- Brings eight sample plates in turn under a fixed head whose sleeves enter the wells with 0.7 mm a side.
- Datum: spindle axis and hub face.
- Plates: 127.76 x 85.48 mm, flange 6.1 mm high, long side radial, centred on radius 187 every 45°.
- Hub: 84 mm across, with a spigot of 29.96 mm, 3 mm high. Two M5 threads lie opposite each other on radius 32.5, midway between stations. A 3 mm dowel stands 3.5 mm high on radius 38, at 90° to them.
- Surrounding rim: bore radius 264.5.
- A heater of 74 x 110 mm rises through any station.
- Springs below each station: M3 at 48.5 mm across and 17 mm along from its centre, both ways; fingers 5 mm wide come up at the long edges, 42 mm from the middle.
- A hand may press 50 N at the edge.
- Lifted off and wiped with ethanol. 400 a year.

Eight plates must sit accurately on a table that one person lifts off to clean. It is 10 mm 6061-T6 plate, 526 mm across, routed to shape. Cutting the nests and the hub's seat from one plate ties the wells to the spindle.

Each nest is 128.4 x 86.2 mm and 6 mm deep, with a 1 mm chamfer to lead the plate in. A 3 mm ledge carries the plate round a window of 80.2 x 122.4 mm, which clears the heater. Notches in the ledge pass the spring fingers.

The narrowest metal between nests is 15.6 mm. A 50 N hand at the edge acts 133 mm from there, on two such webs: 6 x 6,650 / (31 x 10²) = 13 MPa, far below yield.

Wedge pockets 4 mm deep between the stations save about 0.45 kg. The spigot centres the table, and a slot 3.02 mm wide over the dowel restores its angle.

The part in build123d (millimetres):

```python
"""Turntable."""

from math import cos, radians, sin
from build123d import *

HEAD_TURN = 22.5  # half the angle between stations; it puts the hub's screw holes and the dowel's slot midway between them
STATIONS, STATION_R, TABLE_R, TABLE_T = 8, 187, 263, 10
NEST, NEST_R, NEST_DEPTH, LEDGE = (86.2, 128.4), 2, 6, 3  # SBS nest; its corners clear those of any plate
WEDGE_GAP, WEDGE_R, WEDGE_DEPTH = 10, 254, 4
FINGER_Y, SPRING_SCREW, THUMB_R, SPIGOT_D = 42, (48.5, 17), 32.5, 30
KEY_R, KEY_SLOT = 38, (6, 3.02, 4)  # a dowel in this slot puts the table back at its angle after cleaning
CLEAR = {2.5: 2.9, 3: 3.4, 4: 4.5, 5: 5.5}  # clearance holes
LOW = (Align.CENTER, Align.CENTER, Align.MIN)
HIGH = (Align.CENTER, Align.CENTER, Align.MAX)


def polar(r, angle):
    return r * cos(radians(angle)), r * sin(radians(angle))


def grid(dx, dy, nx=2, ny=2):
    return [((i - (nx - 1) / 2) * dx, (j - (ny - 1) / 2) * dy) for i in range(nx) for j in range(ny)]


def bores(places, d, depth=400, sink=0):
    """Holes, to be subtracted; each goes down from its place. sink: the diameter of a countersink."""
    with BuildPart(mode=Mode.PRIVATE) as p:
        Cylinder(d / 2, depth, align=HIGH)
        if sink:
            Cone(d / 2, sink / 2, (sink - d) / 2, align=HIGH)
    return [(place if isinstance(place, Location) else Pos(*place)) * p.part for place in places]


NESTS = [Rot(0, 0, 360 / STATIONS * k) * Pos(0, STATION_R) for k in range(STATIONS)]
THUMBS = [polar(THUMB_R, a - HEAD_TURN) for a in (0, 180)]
TABLE_KEY = Rot(0, 0, 90 - HEAD_TURN) * Pos(KEY_R, 0)


def nest_window():
    """The opening under a plate, with four notches for the springs' fingers."""
    with BuildSketch() as s:
        Rectangle(NEST[0] - 2 * LEDGE, NEST[1] - 2 * LEDGE)
        with GridLocations(0, 2 * FINGER_Y, 1, 2):
            Rectangle(NEST[0] + 5, 11)
        fillet(s.vertices(), 2.5)
    return s.sketch


def wedge():
    """The pocket between two stations."""
    apex = (NEST[0] / 2 + WEDGE_GAP) / sin(radians(180 / STATIONS))
    with BuildSketch() as s:
        Circle(WEDGE_R)
        Polygon((apex, 0), *[(apex + polar(200, a)[0], polar(200, a)[1]) for a in (-180 / STATIONS, 180 / STATIONS)], align=None, mode=Mode.INTERSECT)
        fillet(s.vertices().filter_by(lambda v: abs(v.Y) > 1 or v.X < STATION_R), 5)
    return Rot(0, 0, 90 + 180 / STATIONS) * s.sketch


with BuildPart() as p:
    Cylinder(TABLE_R, TABLE_T, align=LOW)
    with BuildSketch(Plane.XY.offset(TABLE_T)):
        with Locations(*NESTS):
            RectangleRounded(*NEST, NEST_R)
        with PolarLocations(0, STATIONS):
            add(wedge())
    extrude(amount=-WEDGE_DEPTH, mode=Mode.SUBTRACT)
    chamfer(p.edges().group_by(Axis.Z)[-1], 1)
    with BuildSketch(Plane.XY.offset(TABLE_T)):
        with Locations(*NESTS):
            RectangleRounded(*NEST, NEST_R)
    extrude(amount=-NEST_DEPTH, mode=Mode.SUBTRACT)
    with BuildSketch():
        with Locations(*NESTS):
            add(nest_window())
    extrude(amount=TABLE_T, mode=Mode.SUBTRACT)
    add(bores([nest * Pos(x, y, TABLE_T) for nest in NESTS for x, y in grid(2 * SPRING_SCREW[0], 2 * SPRING_SCREW[1])], 3), mode=Mode.SUBTRACT)
    add(bores([(x, y, TABLE_T) for x, y in THUMBS], CLEAR[5]) + bores([(0, 0, 3.5)], SPIGOT_D), mode=Mode.SUBTRACT)
    with BuildSketch():
        with Locations(TABLE_KEY):
            SlotOverall(*KEY_SLOT[:2])
    extrude(amount=KEY_SLOT[2], mode=Mode.SUBTRACT)

result = p.part
```
